This is the lower corner of a hollow triangular beam on which a 139 kg carriage travels. The beam spans 4.8 m between its bearings and should be light, as it moves too.

Datum: the middle of the beam's upright front face.

- Front face and lower slope meet at 60°, 296 mm below the datum.
- Both faces carry a 70 mm wide track, centred 253 mm from the face's middle.
- Two more corners complete the triangle; they meet this one at the faces' middles.
- End plates stand at ±2030 mm.
- A 60 mm high striker and a scale run along the front face's middle; the scale's bed lies 40 mm behind the face.
- Two M6 screws hold end stops, at ±1617.5 mm, 17 mm below the datum, on that bed's plane.
- A few cables pass through the beam's middle.
- 15 a year, with 30 of the other corners.

A 4060 mm long hollow corner with constant section calls for an extrusion, and 6063 suits thin hollow profiles. The triangle as a whole would need a 670 mm circle; one corner fits in 320 mm, which large presses take. The section is symmetrical, so one die can also serve the other two corners.

- **Walls:** 7 mm outside, where tracks lie and screws bite; 5 mm for the inner web and the rib that ties the two faces near the tip. This comes to about 67 kg.
- **Groove:** each face steps back 40 mm over its last 40 mm, so two corners make a groove 80 mm wide for striker, scale and stops.
- **Inner web:** straight across, it closes the corner's own cell and leaves a triangular channel in the beam's middle for cables.
- **Tip:** cut to an 8 mm land instead of a sharp edge.
- **Threads:** two M6, right through the 7 mm groove floor.

The model, in CadQuery:

```python
"""Lower extrusion.

The origin is on the beam's axis, x runs along the beam and the tip points to +y: the corner is turned 120 degrees about x from its place in the beam.
The brief's datum, the middle of the front face, lies at y = 85.4, z = -148; the front face is the one toward -z.
"""

import math
import cadquery as cq

BOTH = (-1, 1)
STROKE, SWITCH_LEAD, BRAKING = {"X": 4000, "Y": 3000, "Z": 2000}, 5, {"X": 45, "Y": 40, "Z": 15}
TRAVEL = {axis: STROKE[axis] + 2 * (SWITCH_LEAD + BRAKING[axis]) for axis in STROKE}
CROSS_HALF, CROSS_LAND, GROOVE_W, GROOVE_D = 296, 8, 80, 40
CROSS_WALL, CROSS_WEB = 7, 5
CROSS_INRADIUS = CROSS_HALF * math.tan(math.radians(30))
WALL_X, END_PLATE_T = 2050, 20
CROSS_L = 2 * (WALL_X - END_PLATE_T)
STRIKER_L = {"X": 90, "Y": 60}
BUFFER_H = 15
STOP_L = 55
STOP_SCREW = (STOP_L / 2, 17)
STOP_GAP = {axis: length / 2 + BUFFER_H for axis, length in STRIKER_L.items()}


def on_face(along, depth):
    a = math.radians(60)
    u, v = CROSS_INRADIUS - depth, -along
    return u * math.cos(a) - v * math.sin(a), u * math.sin(a) + v * math.cos(a)


def extrusion_section():
    """The outline and the two cells of one corner of the cross beam, about the beam's axis, the corner toward +u."""
    def mirrored(points):
        return [*points, *[(u, -v) for u, v in reversed(points)]]

    groove, floor, rib = GROOVE_W / 2, GROOVE_D + CROSS_WALL, CROSS_HALF - 106
    step = CROSS_WEB / math.cos(math.radians(30))
    rim = [(CROSS_HALF - CROSS_LAND, 0), (groove, 0), (groove, GROOVE_D), (0, GROOVE_D), (0, floor)]
    large = [(rib, CROSS_WALL), (groove + CROSS_WALL, CROSS_WALL), (groove + CROSS_WALL, floor), (step, floor)]
    small = [(CROSS_HALF - 20, CROSS_WALL), (rib + step, CROSS_WALL)]
    return [mirrored([on_face(*p) for p in points]) for points in (rim, large, small)]


rim, large, small = extrusion_section()
corner = (
    cq.Workplane("YZ")
    .polyline(rim).close()
    .polyline(large).close()
    .polyline(small).close()
    .extrude(CROSS_L / 2, both=True)
)

# the stops' screw holes, through the floor of the front groove
u, v = on_face(0, GROOVE_D)
groove_floor = cq.Plane(
    origin=(0, u, -v),
    xDir=(1, 0, 0),
    normal=(0, -math.cos(math.radians(60)), math.sin(math.radians(60))),
)
stop_x = TRAVEL["Y"] / 2 + STOP_GAP["Y"] + STOP_SCREW[0]
stops = (
    cq.Workplane(groove_floor)
    .pushPoints([(end * stop_x, STOP_SCREW[1]) for end in BOTH])
    .circle(6 / 2)
    .extrude(CROSS_WALL)
)

result = corner.cut(stops)
```
